First moving section of a fork's left telescopic arm; 500 a year. It slides 484 mm forward. x from the turning axis (minus forward), y left, z from the fork's underside.

- Its own rail, 12 mm wide and 590 long, lies outside at z 195, M3 holes every 25 mm from x −315. The rail's blocks sit in the fork wall at y 269.
- Two blocks inside, at x −301 and −238, z 165, carry the next section, whose rail seat is at y 239. Each has four M3 screws, 20 mm square, and is 27 × 45 mm.
- Each guide is 13 mm high.
- End stops: M5, x −329 and 274, z 195.
- Rope sheaves: M6, at x −306, z 220 and x 260, z 214.
- Belt clamp: M5, x 190, 213, 236, z 90; pulls up to 1,100 N.
- Rope hook: M4, x −265 ±6, z 88.
- Outer sections load the blocks with 30 N·m.
- Another hook passes over at z 252.

Thickness is a matter of stacking. Between the two outer seats lie 30 mm, and the guides take 26, so 4 mm of metal may remain between this plate's own seats. A 6 mm plate with seats 1 mm deep on each face gives that. The seats' shoulders also line up rail and blocks, so the small M3 screws only clamp.

The rail's groove is 12.12 mm wide and runs the full length. The blocks' pocket is 27.12 mm wide, open at the front, and ends behind the second block. At z 195 and 165 they lie clear of each other, so nowhere is the plate cut from both faces.

6061-T6 keeps the overhanging arm light and takes threads. The plate is 615 mm long. It reaches from z 80 to 250, which leaves 2 mm under the passing hook. It is laser cut; the seats are then milled and the holes finished in a jig.

CAD program (build123d, mm):

```python
"""Left outer arm. y 0 is the plate's inner face, which lies 251 left of the turning axis; x and z are the fork's."""

import math
from build123d import *

X, Y, Z = Vector(1, 0, 0), Vector(0, 1, 0), Vector(0, 0, 1)
SIDES = (1, -1)  # left, then right
CLEAR = {2: 2.4, 3: 3.4, 4: 4.5, 5: 5.5, 6: 6.6, 8: 9, 10: 11, 12: 13.5}  # ISO 273 medium
SEAT = 1  # depth of the milled seats of rail and blocks
FORK_H = 300
SHEET = 6
ARM_FRONT = -335
ARM_BACK = 280
ARM_LOW = 80
ARM_HIGH = 250
STROKE = 484
GUIDE_ZS, MINI_L, MINI_W, MINI_RAIL_W, SEAT_PLAY, BUFFER_XS = (195, 165, 165), 45.4, 27, 12, 0.12, (-329, 274)
MINI_XS = (BUFFER_XS[0] + 5 + MINI_L / 2, BUFFER_XS[1] - 5 - STROKE - MINI_L / 2)
MINI_MID, POCKET_END = sum(BUFFER_XS) / 2, MINI_XS[1] + MINI_L / 2
SHEAVE_XS = (-306, 260)
SHEAVE_R = 30
HOOK_X = -265
ROPE_STEP = 6  # the two sheaves of a section stand so far apart in height that each rope's stud passes the other rope's sheave
SHEAVE_ZS = [[edge - s * (SHEAVE_R + rear * ROPE_STEP) for rear in range(2)] for edge, s in zip((ARM_HIGH, ARM_LOW), SIDES)]
LUG_X = HOOK_X + STROKE
LUG_RISE = 12
LUG_ZS = [zs[1] - s * SHEAVE_R for zs, s in zip(SHEAVE_ZS, SIDES)]
CLAMP_X = 213
CLAMP_L = 60
FINGER_X = -350
FINGER_Z = 275
CLEVIS_SPAN = (FINGER_X - 8.5, FINGER_X + 24.5)
LOOP_XS = (-20, 195)
LOOP_ZS = (127, 127, 217)
LOOP_EAR = 10
EDGE_TIES = [(ARM_BACK - 6, z) for z in (151, 179)]  # the wires climb the middle section's rear edge
CHAIN_SINK = 6.8  # for ISO 10642 M3
LOOP_UPS = (1, 1, -1)  # the side of each arm chain's fixed leg


def at(x, y, z, axis=Z, along=None):
    """A place whose z lies along axis; for a screw, the seat of its head, with the axis pointing out of the work."""
    return Location(Plane((x, y, z), along or (Y if abs(axis.X) > 0.9 else X), axis))


def flanks(points, y, out=1, sides=SIDES):
    """Places at (x, z) on the left, then on the right, facing outward (or inward, with out=-1)."""
    return [at(x, s * y, z, Y * (s * out)) for s in sides for x, z in points]


def corners(dx, dy, x=0, y=0):
    return [(x + a * dx, y + b * dy) for a in SIDES for b in SIDES]


def within(frames, places):
    return [frame * place for frame in frames for place in places]


def shape(points):
    """A face through corners (x, y) or (x, y, radius)."""
    if sum(a[0] * b[1] - b[0] * a[1] for a, b in zip(points, [*points[1:], points[0]])) < 0:
        points = points[::-1]
    spots, runs = [Vector(p[0], p[1]) for p in points], []
    for k, p in enumerate(points):
        here = spots[k]
        if len(p) < 3 or not p[2]:
            runs.append([here])
            continue
        back, ahead = (spots[k - 1] - here).normalized(), (spots[(k + 1) % len(spots)] - here).normalized()
        half = math.acos(back.dot(ahead)) / 2
        leg = p[2] / math.tan(half)
        runs.append([here + back * leg, here + (back + ahead).normalized() * (p[2] / math.sin(half) - p[2]), here + ahead * leg])
    edges = []
    for run, following in zip(runs, runs[1:] + runs[:1]):
        if len(run) == 3:
            edges.append(Edge.make_three_point_arc(*run))
        if (following[0] - run[-1]).length > 1e-4:
            edges.append(Edge.make_line(run[-1], following[0]))
    return Face(Wire(edges))


def oblong(x0, x1, y0, y1, r=0):
    return shape([(x0, y0, r), (x1, y0, r), (x1, y1, r), (x0, y1, r)])


def rect(x0, x1, y0, y1, r=0, mode=Mode.ADD):
    add(oblong(x0, x1, y0, y1, r), mode=mode)


def window(x0, x1, y0, y1, r=0):
    rect(x0, x1, y0, y1, r, Mode.SUBTRACT)


def pierce(points, d, slot=0, angle=0):
    """Round holes in the sketch, or slots with that much adjustment."""
    with Locations(*points):
        if slot:
            SlotCenterToCenter(slot, d, rotation=angle, mode=Mode.SUBTRACT)
        else:
            Circle(d / 2, mode=Mode.SUBTRACT)


MINI_SCREWS = [MINI_MID + 25 * k for k in (-9.5, -6.5, -4.5, -1.5, 1.5, 4.5, 6.5, 7.5, 8.5, 9.5, 10.5, 11.5)]  # closest where the blocks stand at full reach
CLAMP_SCREWS = [(CLAMP_X + k * (CLAMP_L / 2 - 7), ARM_LOW + 10) for k in (-1, 0, 1)]
HOOK_SCREWS = [[(HOOK_X + dx, z) for dx in (-6, 6)] for z in (ARM_HIGH - 8, ARM_LOW + 8)]
LUG_SCREWS = [[(LUG_X + dx, z + s * LUG_RISE) for dx in (-6, 6)] for z, s in zip(LUG_ZS, SIDES)]
CLEVIS_SCREWS = [(CLEVIS_SPAN[1] - 7, FINGER_Z + s * 18.5) for s in SIDES]
PUSHER_SCREWS = [(255, z) for z in (110, 185, 225)]


def chain_screw(k, end):
    """Where the fixed (0) or the moving (1) end of the k-th arm chain is screwed to its plate."""
    return LOOP_XS[end], LOOP_ZS[k] + LOOP_UPS[k] * SIDES[end] * LOOP_EAR


def mini_block_screws(k):
    return [p for x in MINI_XS for p in corners(10, 10, x, GUIDE_ZS[k])]


def chain_seats(k):
    """On the k-th plate of the right arm, from its inner face: the countersunk screws of the chains on its two sides."""
    return flanks([chain_screw(k, 0)] if k < 3 else [], SHEET, 1, [-1]) + flanks([chain_screw(k - 1, 1)] if k else [], 0, -1, [-1])


def guide_seats(k, side, y=0):
    """In the k-th plate of an arm, the wall being 0: a groove for its own rail, and a pocket for the blocks that carry the next. Each is set against the shoulder that takes its load."""
    seats = [(y + SHEET - SEAT / 2, GUIDE_ZS[k - 1], MINI_RAIL_W, ARM_BACK + 5)] if k else []
    seats += [(y + SEAT / 2, GUIDE_ZS[k], MINI_W, POCKET_END)] if k < 3 else []
    for middle, z, width, end in seats:
        with BuildSketch(Plane.XZ.offset(-side * middle)) as seat:
            SlotCenterPoint(((ARM_FRONT - 10 + end) / 2, z), (end, z), width + SEAT_PLAY)
        extrude(seat.sketch, amount=SEAT / 2, both=True, mode=Mode.SUBTRACT)
    if side < 0:
        with Locations(*within([Pos(0, -y, 0)], chain_seats(k))):
            CounterSinkHole(CLEAR[3] / 2, CHAIN_SINK / 2, SHEET, 90)


def arm_blank(k, side):
    """The outer (1), middle (2) or inner (3) section, before its seats are milled."""
    with BuildPart() as arm:
        with BuildSketch(Plane.XZ):
            if k < 3:
                rect(ARM_FRONT, ARM_BACK, ARM_LOW, ARM_HIGH, 4)
                pierce(mini_block_screws(k), CLEAR[3])
                pierce(list(zip(SHEAVE_XS, SHEAVE_ZS[k - 1])), 6)
            else:
                rect(ARM_FRONT - 3, ARM_BACK, ARM_LOW, FORK_H, 4)
                pierce(CLEVIS_SCREWS + PUSHER_SCREWS, 4)
            pierce([(x, GUIDE_ZS[k - 1]) for x in MINI_SCREWS], 3)
            pierce([(x, GUIDE_ZS[k - 1]) for x in BUFFER_XS], 5)
            pierce(LUG_SCREWS[k - 2] if k > 1 else HOOK_SCREWS[1], CLEAR[4])
            if k == 1:
                pierce(CLAMP_SCREWS, CLEAR[5])
            if side < 0 and k == 1:  # for the fingers' wires
                window(228, 270, 102, 152, 8)
            if side < 0 and k == 2:
                pierce(EDGE_TIES, CLEAR[4])
        extrude(amount=-side * SHEET)
    return arm.part


k = 1
side = 1

with BuildPart() as arm:
    add(arm_blank(k, side))
    guide_seats(k, side)

result = arm.part
```
